- Holds an upright gearbox on a carriage and lets its pinion be set into a gear rack.
- Datum: the gearbox's axis; x points to the rack.
- Gearbox above: 130 mm square, spigot 100 mm in diameter and 18 mm long, four M10 threads at (±50, ±50) that open downward.
- Deck below: a milled recess 160 mm in x by 228 mm in y, a 120 mm bore, and four M12 threads at (±48, ±90).
- Movement: at least 2.5 mm each way along x, pushed by two set screws on the edge away from the rack.
- Load at the pinion, 107 mm below this part: 9.3 kN along y, acting 40 mm from the axis, and 3.4 kN away from the rack.
- Needed: 40 a year.

Tooth play has to be set on each track, so the gearbox gets a sliding base. The plate is S355, 146 x 220 x 22 mm, milled in two set-ups so that both faces are flat and parallel; any tilt would load one end of the teeth.

Four slots, 19.5 x 13.5 mm, let it move 3.75 mm each way on its M12 screws. In the 160 mm recess that still leaves 3.25 mm at each end. The screws hold by friction: at only 40 kN and a coefficient of 0.1 each gives 4 kN, against 2.5 kN from the pinion's push and 0.9 kN from its twist.

The 100 mm bore is made to H7 for the spigot, and 22 mm of plate holds all 18 mm of it. The gearbox screws come from below. Their heads sink into counterbores 11 mm deep, since anything proud would stop the plate from lying flat.

The part in build123d (millimetres):

```python
"""Mesh plate. Carries the gearbox; its slots let the pinion be set into the rack."""

from build123d import *

CLEAR = {4: 4.5, 5: 5.5, 6: 6.6, 8: 9, 10: 11, 12: 13.5, 16: 17.5, 20: 22}
COUNTERBORE = {10: (18, 11), 12: (20, 19), 16: (26, 17)}
LEAD_IN = 0.5
MESH_W, MESH_L, MESH_T, MESH_SLOT = 146, 220, 22, (19.5, 13.5)
MESH_SCREWS = [(x, y) for x in (-48, 48) for y in (-90, 90)]
SPIGOT_D = 100
GEARBOX_SCREWS = [(x, y) for x in (-50, 50) for y in (-50, 50)]
Z = Vector(0, 0, 1)
ON_FLOOR = (Align.CENTER, Align.CENTER, Align.MIN)


def bores(d, starts, way, length):
    with Locations(*[Plane(p, z_dir=way) for p in starts]):
        Cylinder(d / 2, length, align=ON_FLOOR, mode=Mode.SUBTRACT)


def holes(d, points, top, depth):
    bores(d, [(x, y, top) for x, y in points], -Z, depth)


with BuildPart() as plate:
    Box(MESH_W, MESH_L, MESH_T, align=ON_FLOOR)
    with Locations((0, 0, MESH_T)):
        CounterSinkHole(SPIGOT_D / 2, SPIGOT_D / 2 + LEAD_IN, counter_sink_angle=90)
    with BuildSketch():
        with Locations(*MESH_SCREWS):
            SlotOverall(*MESH_SLOT)
    extrude(amount=MESH_T, mode=Mode.SUBTRACT)
    holes(CLEAR[10], GEARBOX_SCREWS, MESH_T, MESH_T)
    bores(COUNTERBORE[10][0], [(x, y, 0) for x, y in GEARBOX_SCREWS], Z, COUNTERBORE[10][1])

result = plate.part
```
